The lowest front wall of a vehicle's sheet-steel body lies under a slot that cuts right across the front. It closes the body there and lets a technician reach in.

Sizes are in mm from the vehicle's middle and the floor.

- The body's front face is at 500, its side faces at ±275, and its front corners have a radius of 50.
- The side walls, of 1.5 sheet, end at 403 ahead of the middle. This part continues them without a visible step or joint.
- It reaches from height 35 up to the slot's floor at 188.
- At both corners a lamp lens takes the top 20.3, for 89 along each face.
- A frame behind the access opening will cover 16 of each edge. A clear 300 × 75 must remain.
- Knocks from shoes are usual. The finish is paint.
- 100 are needed yearly.

The joints must vanish under paint, so the part is made of the same 1.5 mm steel as the side walls and butt welded to them. It is one laser-cut blank, rolled round both corners. Each leg runs 97 mm back from the front face, so the weld lies on flat sheet, 47 mm behind the end of the curve, where it can be ground flush.

The access opening is 352 × 115 mm. With 16 mm lost at each edge, 320 × 83 mm stays clear. It leaves 15 mm of sheet below and 23 mm above, which the frame behind then stiffens.

The upper corners are cut down to 167.7 mm for the lenses. Only 8 mm of each leg, next to the weld, keeps the full height.

CAD program (FreeCAD, mm):

```python
"""Apron."""

import math

import FreeCAD as App
import Part
from FreeCAD import Vector


def both(v):
    return (-v, v)


WIDTH, LENGTH, CORNER, SKIN = 550, 1000, 50, 1.5
SKIRT_Z = 35
SLOT_Y = 403
SLOT_Z = 190
SLOT_T = 2
LENS_L = 89
LENS_H = 20
LENS_Z = SLOT_Z - SLOT_T - LENS_H - 0.3
SERVICE = (352, 115)
SERVICE_Z = 107.5


def block(x, y, z):
    """A box between the limits x, y and z."""
    return Part.makeBox(*(abs(v[1] - v[0]) for v in (x, y, z)), Vector(min(x), min(y), min(z)))


HALF_W, HALF_L = WIDTH / 2, LENGTH / 2


def plan(inset, z=0, front=CORNER):
    """The body's outline from above, as far back as the end of the slot."""
    x, y, r = HALF_W - inset, HALF_L - inset, front - inset
    bend = r * (1 - math.sqrt(0.5))
    left_back, right_back = Vector(-x, -SLOT_Y, z), Vector(x, -SLOT_Y, z)
    left_side, right_side = Vector(-x, r - y, z), Vector(x, r - y, z)
    left_front, right_front = Vector(r - x, -y, z), Vector(x - r, -y, z)
    curves = [
        Part.LineSegment(left_back, left_side),
        Part.Arc(left_side, Vector(bend - x, bend - y, z), left_front),
        Part.LineSegment(left_front, right_front),
        Part.Arc(right_front, Vector(x - bend, bend - y, z), right_side),
        Part.LineSegment(right_side, right_back),
        Part.LineSegment(right_back, left_back),
    ]
    return Part.Face(Part.Wire([curve.toShape() for curve in curves]))


def make_apron():
    # under the front slot, a blank of its own whose two seams are welded and ground flush
    far = HALF_L + 5
    lens_x, lens_y = HALF_W - LENS_L, HALF_L - LENS_L
    height = Vector(0, 0, SLOT_Z - SLOT_T - SKIRT_Z)
    apron = plan(0, SKIRT_Z).extrude(height).cut(plan(SKIN, SKIRT_Z).extrude(height))

    for hand in both(1):
        apron = apron.cut(block((hand * lens_x, hand * WIDTH), (-lens_y, -far), (LENS_Z, SLOT_Z)))

    service = block(
        both(SERVICE[0] / 2),
        (-far, -SLOT_Y),
        (SERVICE_Z - SERVICE[1] / 2, SERVICE_Z + SERVICE[1] / 2),
    )
    service = service.makeFillet(2, [e for e in service.Edges if e.BoundBox.YLength > 1])
    return apron.cut(service).removeSplitter()


result = make_apron()
Part.show(result)
```
